- A flexible corrugated tube that protects up to 60 fibre cords of 3 mm between a raceway and a rack.
- Heights are measured down from the tube's upper end.
- At the top it fits over a spigot, 44 mm across at 0 and 43.4 mm at its end, 18 mm down. The spigot has a mouth at the front for the cords, 15.4 mm wide at 0 and 16 mm at its end.
- A fixed lip, 1.2 mm thick, lies 12.15 to 13.35 mm down. Its gap is 45.6 mm wide, round at the back and open to the front. The lip carries the tube.
- The lower end passes through a 55 mm round entry, 808 mm down.
- Cords must go in and out sideways along the whole length, with plugs of up to 12 mm on.
- Pull: 30 N downwards.
- Indoors, 0 to 50 °C; self-extinguishing, yellow.
- Quantity: 10,000 a year.

Rings let the tube bend, and they also give the lip something to hold. At 6 mm pitch the groove under the second ring falls at the lip. It is 1.7 mm wide at the lip's edge, for a 1.2 mm lip, and narrows below that to a rounded root. Crests of 50 mm overlap the 45.6 mm gap by 2.2 mm a side and still pass the 55 mm entry. The roots are 44.4 mm outside, which clears the gap and leaves a 43.4 mm bore to spring onto the spigot.

The tube is slit from end to end. Each ring becomes a C-shaped spring that is spread by hand for a plug and closes again. A semi-rigid PVC with a 0.5 mm wall suits that; the spreading force is to be tested.

With 152 rings it is 914 mm long and reaches 106 mm past the entry. It is extruded, blown into a ribbed mould and then slit. The flanks slope so that the mould releases them.

The part in FreeCAD (millimetres):

```python
"""Tube."""

import FreeCAD as App
import Part
from FreeCAD import Vector

TUBE_D, ROOT_D, TUBE_T = 50, 44.4, 0.5  # the nearest conduit size (IEC 60423)
PITCH, GROOVE, RINGS, FLANK_RUN = 6, 2, 152, 0.15
CORNER = 0.6  # the small radii of crests and roots are drawn as facets
SLIT = 0.6  # a slitting saw's kerf between edges that butt or lap
TUBE_L = RINGS * PITCH + GROOVE


def corrugation(inset):
    """The tube's skin from end to end, radius against height: the outside at 0, the bore at TUBE_T."""
    crest, root = TUBE_D / 2 - inset, ROOT_D / 2 - inset
    foot, head = GROOVE / 2 + inset - FLANK_RUN, GROOVE / 2 + inset + FLANK_RUN
    heel, shoulder = CORNER + inset / 2, CORNER - inset / 2
    rounding = [] if inset else [(crest - shoulder / 3, head + shoulder / 3)]
    flank = [(root, foot - heel), (root + heel, foot), (crest - shoulder, head), *rounding, (crest, head + shoulder)]
    ring = flank + [(r, PITCH - z) for r, z in reversed(flank)]
    return [(root, 0), *[(r, -GROOVE / 2 - k * PITCH - z) for k in range(RINGS) for r, z in ring], (root, -TUBE_L)]


points = [Vector(r, 0, z) for r, z in [*corrugation(TUBE_T), *reversed(corrugation(0))]]
profile = Part.Face(Part.makePolygon(points + points[:1]))
tube = profile.revolve(Vector(0, 0, 0), Vector(0, 0, 1), 360)

# Cords go in sideways through the slit, with their plugs on; the fitter turns it to the front, in line with the spigot's mouth
slit = Part.makeBox(TUBE_D, SLIT, 3 * TUBE_L, Vector(-TUBE_D, -SLIT / 2, -3 * TUBE_L / 2))

result = tube.cut(slit)
Part.show(result)
```
